- Spreads the light of 75 small white lamps in a toy's face, so that each shows as an even dot, and helps hide them when off.
- Datum: centre of the face, x across, y up, mm.
- It lies on a black mask whose three raised fields are level with each other. Each is 26 × 14.7, centred at (−19.5, 10), (19.5, 10) and (0, −17).
- Each field has 5 × 5 windows of 2.6 × 1.5, at a pitch of 5.3 × 2.75.
- Two infrared tubes, 6.4 across, stand at (±5, 26) and must stay uncovered.
- Room in front of the fields: 3 mm.
- No load but its own weight; indoor use; no liquid glue at assembly.
- 100,000 a year.

A flat sheet does this job, so it is cut from frosted dark PET film on a steel-rule die. The dark tint helps to hide the unlit lamps.

One T-shaped piece covers both eyes and the mouth. Three separate pieces would have to be placed one by one. The bar is 65 × 14.7 mm and the stem 26 mm wide, flush with the outer edges of the fields, which leaves 1.1 mm of film beyond the outermost windows for its adhesive backing to hold. The top edge lies at y = 17.35, more than 5 mm below the infrared tubes.

The film is 0.2 mm thick, so it takes little of the 3 mm in front. Corners have a 1 mm radius, which a bent steel rule can follow.

The model, in OpenSCAD:

```openscad
// Diffuser.

$fn = 96;

RIB = 1.1;
FILM = 0.2;
DOT = [2.6, 1.5];
DOT_PITCH = [5.3, 2.75];
EYE_AT = [19.5, 10];
MOUTH_TOP = -11.5;

// Size of each eye and of the mouth.
field = 4 * DOT_PITCH + DOT + 2 * [RIB, RIB];
mouth_y = MOUTH_TOP - 2 * DOT_PITCH[1];

// A polygon with round corners.
module rounded(points, radius) {
    offset(r = -radius)
        offset(r = 2 * radius)
            offset(delta = -radius)
                polygon(points);
}

function diffuser_outline() =
    let (
        wide = EYE_AT[0] + field[0] / 2,
        top = EYE_AT[1] + field[1] / 2,
        under = EYE_AT[1] - field[1] / 2,
        low = mouth_y - field[1] / 2,
        half = [[field[0] / 2, low], [field[0] / 2, under], [wide, under], [wide, top]]
    )
    concat(half, [for (i = [3:-1:0]) [-half[i][0], half[i][1]]]);

linear_extrude(height = FILM)
    rounded(diffuser_outline(), 1);
```
